- One-way outlet valve of a vacuum pump: it lets compressed gas and oil out and must shut again by itself.
- Port: 13 mm round hole in a flat iron face. Take its centre as datum.
- Fixing: two M4 screws, 34 mm below the port and 4.5 mm to each side of its centreline.
- A stop plate clamps it there. The plate lies flat to 8 mm above the screws, then leans away at 5°.
- It works under oil in a pocket 24 mm wide, from 43 mm below the port to 25 mm above.
- Gas comes in 140 pulses a second, at about 80 °C.
- Quantity: 3,000 a year.

The valve has to follow 140 pulses a second for years, so it is a plain leaf of hard 301 spring strip. It is laser cut and tumbled, because a rough edge would start a crack.

The leaf is 18 mm wide with a round end, which covers the port with 2.5 mm to spare all round. At 0.4 mm thick it should swing at about 290 Hz in air, twice the pulse rate. Half that thickness would halve the frequency and put it on the pulses.

At the stop the leaf is up to 26 × tan 5° = 2.3 mm off the port, which opens at most π × 13 × 2.3 = 94 mm² round its edge. Bending stress at the clamp is then about 3 × 190,000 × 0.4 × 2.3 / (2 × 26²) = 390 MPa. A thicker leaf would raise it in proportion. Oil slows the leaf, so its timing and life need a test.

CAD program (FreeCAD, mm):

```python
"""Reed. The origin is midway between the screws, on the side that lies on the iron face; the port's centre is at y = 34."""

import math

import FreeCAD as App
import Part
from FreeCAD import Vector

CLEAR = {4: 4.5, 5: 5.5, 6: 6.6}
REED_W = 18
REED_T = 0.4
REED_L = 34
REED_ROOT = 6
REED_SCREWS = [(-4.5, 0), (4.5, 0)]

# Outline: rounded corners at the root, a full round at the tip
x = REED_W / 2
y = -REED_ROOT
r = 2
m = r * (1 - math.sqrt(0.5))

flat = Part.Wire([
    Part.LineSegment(Vector(-x + r, y, 0), Vector(x - r, y, 0)).toShape(),
    Part.Arc(Vector(x - r, y, 0), Vector(x - m, y + m, 0), Vector(x, y + r, 0)).toShape(),
    Part.LineSegment(Vector(x, y + r, 0), Vector(x, REED_L, 0)).toShape(),
    Part.Arc(Vector(x, REED_L, 0), Vector(0, REED_L + x, 0), Vector(-x, REED_L, 0)).toShape(),
    Part.LineSegment(Vector(-x, REED_L, 0), Vector(-x, y + r, 0)).toShape(),
    Part.Arc(Vector(-x, y + r, 0), Vector(-x + m, y + m, 0), Vector(-x + r, y, 0)).toShape(),
])
reed = Part.Face(flat).extrude(Vector(0, 0, REED_T))

for sx, sy in REED_SCREWS:
    reed = reed.cut(Part.makeCylinder(CLEAR[4] / 2, REED_T + 2, Vector(sx, sy, -1)))

result = reed
Part.show(result)
```
